Needed: a mount for the small motors in a robot's forearm that lets a fitter set the belt tension. Each robot has two, so 600 a year. Datum is the motor's axis on the forearm's ledge; x runs along the belt, mm.

The motor hangs through an opening 66 wide in y. It has a 60 mm square flange, a pilot 50 across and 3 high, and four M5 screws on a 70 circle, which enter from the motor's side. The ledge has M5 threads at ±28, ±41. A pulley hub 26 across passes through your part.

To tension the belt, the motor must shift by 3 mm either way along x. An M4 screw pushes it, 5 mm above the ledge, from a bar whose face is at x 50. The belt pulls with about 150 N, 25.5 mm above the ledge. A cover leaves 58 mm to each side in y.

A flat plate that bridges the opening and slides on the ledge is all this needs. I make it 84 × 104 mm and 8 mm thick, from 6061-T6 sheet. The laser cuts outline, slots and a rough centre hole; then the 50 mm pilot bore is finished and the motor threads are tapped. The bore's 0.6 mm lead-in chamfer is on the lower face, because the motor's pilot enters from below; on the upper face it would guide nothing. All else is the same either way up, so the fitter goes by the chamfer: it faces the motor.

Thickness comes from two things: the M5 motor screws get 8 mm of thread, and the jack screw, 5 mm up, meets solid edge. The edge lies at 42 mm, leaving 8 mm to the bar for the adjustment.

Four slots, 12 × 6 mm along the belt, give the ±3 mm. They lie at y ±41, outside the 66 mm opening, so the screws clamp the plate straight onto the ledge. Friction under four M5 screws holds far more than 150 N, so the jack screw only sets the tension. In y the plate ends 6 mm short of the cover.

The part in FreeCAD (millimetres):

```python
"""Motor plate."""

import math
import FreeCAD as App
import Part
from FreeCAD import Vector

LEAD_IN = 0.6  # chamfer on seats and spigots


def polar(r, angle):
    return r * math.cos(math.radians(angle)), r * math.sin(math.radians(angle))


def ring(pcd, count, start=0):
    return [polar(pcd / 2, start + 360 * k / count) for k in range(count)]


def grid(width, height, x=0, y=0):
    return [(x + i * width / 2, y + j * height / 2) for i, j in ((-1, -1), (1, -1), (1, 1), (-1, 1))]


PILOT, PCD, SCREW = 50, 70, 5
WIDTH, HEIGHT, CORNER_R = 84, 104, 4
MOTOR_PLATE_T, PLATE_SCREWS, SLOT_L = 8, grid(56, 82), 6


def plate_slot(x, y):
    r, half = 3, SLOT_L / 2
    a, b = Vector(x - half, y - r, 0), Vector(x + half, y - r, 0)
    c, d = Vector(x + half, y + r, 0), Vector(x - half, y + r, 0)
    wire = Part.Wire([
        Part.LineSegment(a, b).toShape(),
        Part.Arc(b, Vector(x + half + r, y, 0), c).toShape(),
        Part.LineSegment(c, d).toShape(),
        Part.Arc(d, Vector(x - half - r, y, 0), a).toShape(),
    ])
    return Part.Face(wire).extrude(Vector(0, 0, MOTOR_PLATE_T))


plate = Part.makeBox(WIDTH, HEIGHT, MOTOR_PLATE_T, Vector(-WIDTH / 2, -HEIGHT / 2, 0))
plate = plate.makeFillet(CORNER_R, [e for e in plate.Edges if e.BoundBox.ZLength > MOTOR_PLATE_T / 2])

for spot in PLATE_SCREWS:
    plate = plate.cut(plate_slot(*spot))

# motor pilot
plate = plate.cut(Part.makeCylinder(PILOT / 2, MOTOR_PLATE_T + 0.5))
plate = plate.cut(Part.makeCone(PILOT / 2 + LEAD_IN, PILOT / 2, LEAD_IN))

# motor screws
for x, y in ring(PCD, 4, 45):
    plate = plate.cut(Part.makeCylinder(SCREW / 2, MOTOR_PLATE_T, Vector(x, y, 0)))

result = plate.removeSplitter()
Part.show(result)
```
